- Job: brace two horizontal beams at the back of a stand, so that a sideways push does not bend them.
- Datum: the point on the lower beam's top face at the stand's mid-width.
- The upper beam's underside is 310 mm above the datum. Both beams are 40 mm wide from front to back.
- The brace's axis meets the lower beam 610 mm from the datum and rises inward, to meet the upper beam 300 mm from it. Its mirror image stands on the other side.
- Load along the brace: about 770 N, push or pull.
- The beams close both ends. The frame is washed and oven-heated after joining, so liquid and hot air need a way out, closable later with 10 mm snap-in plugs.
- Two per stand, 1,200 a year.

It rises 310 mm over 310 mm, so the brace leans at 45 degrees and its axis is 310 / sin 45° = 438 mm long. Both beams are horizontal, which makes the two mitres parallel: the saw is set once, and the same piece serves either side.

At 770 N the stress is under 4 MPa, so stiffness and welding decide the section, not strength. S235 tube of 40 x 40 x 1.5 mm is as wide as the beams and light, at 0.8 kg.

Once welded in, the tube is shut at both ends. A 10 mm hole near the long point of each mitre, 15 mm from the tip, lets washing liquid out and air escape in the oven. Hang the frame on end for this: with its beams level, liquid stays 7 mm deep below the lower hole. The two holes are on opposite faces, and both are plugged after powder coating.

CAD program (CadQuery, mm):

```python
"""Diagonal. Parallel mitres, and a drain hole at each long point.

Its axis lies along X, with its middle at the origin; on the stand
that point is 455 mm out from the brief's datum and 155 mm above it.
"""

from math import radians, sin, tan
import cadquery as cq

TUBE = 40
LIGHT_WALL = 1.5  # rear frame
CORNER = 3  # outside radius
RAIL_PITCH = 350
PLUG_HOLE = 10  # takes a snap-in plug
BRACE_ANGLE = 45
DRAIN_FROM_END = 15  # from the mitre's long point
BRACE_L = (RAIL_PITCH - TUBE) / sin(radians(BRACE_ANGLE))  # along its axis
BRACE_SKEW = TUBE / 2 / tan(radians(BRACE_ANGLE))
DRAIN_X = BRACE_L / 2 + BRACE_SKEW - DRAIN_FROM_END


def rounded_bar(size, corner):
    return (
        cq.Workplane("YZ")
        .rect(size, size)
        .extrude(BRACE_L / 2 + TUBE, both=True)
        .edges("|X")
        .fillet(corner)
    )


# The mitred outline, drawn wider than the tube
mitres = (
    cq.Workplane("XY")
    .polyline([
        (-BRACE_L / 2 - 2 * BRACE_SKEW, TUBE),
        (BRACE_L / 2 - 2 * BRACE_SKEW, TUBE),
        (BRACE_L / 2 + 2 * BRACE_SKEW, -TUBE),
        (-BRACE_L / 2 + 2 * BRACE_SKEW, -TUBE),
    ])
    .close()
    .extrude(TUBE, both=True)
)

brace = (
    rounded_bar(TUBE, CORNER)
    .cut(rounded_bar(TUBE - 2 * LIGHT_WALL, CORNER - LIGHT_WALL))
    .intersect(mitres)
)

for end in (-1, 1):
    drain = (
        cq.Workplane("XZ", origin=(end * DRAIN_X, -end * TUBE / 2, 0))
        .circle(PLUG_HOLE / 2)
        .extrude(-end * 2 * LIGHT_WALL)
    )
    brace = brace.cut(drain)

result = brace
```
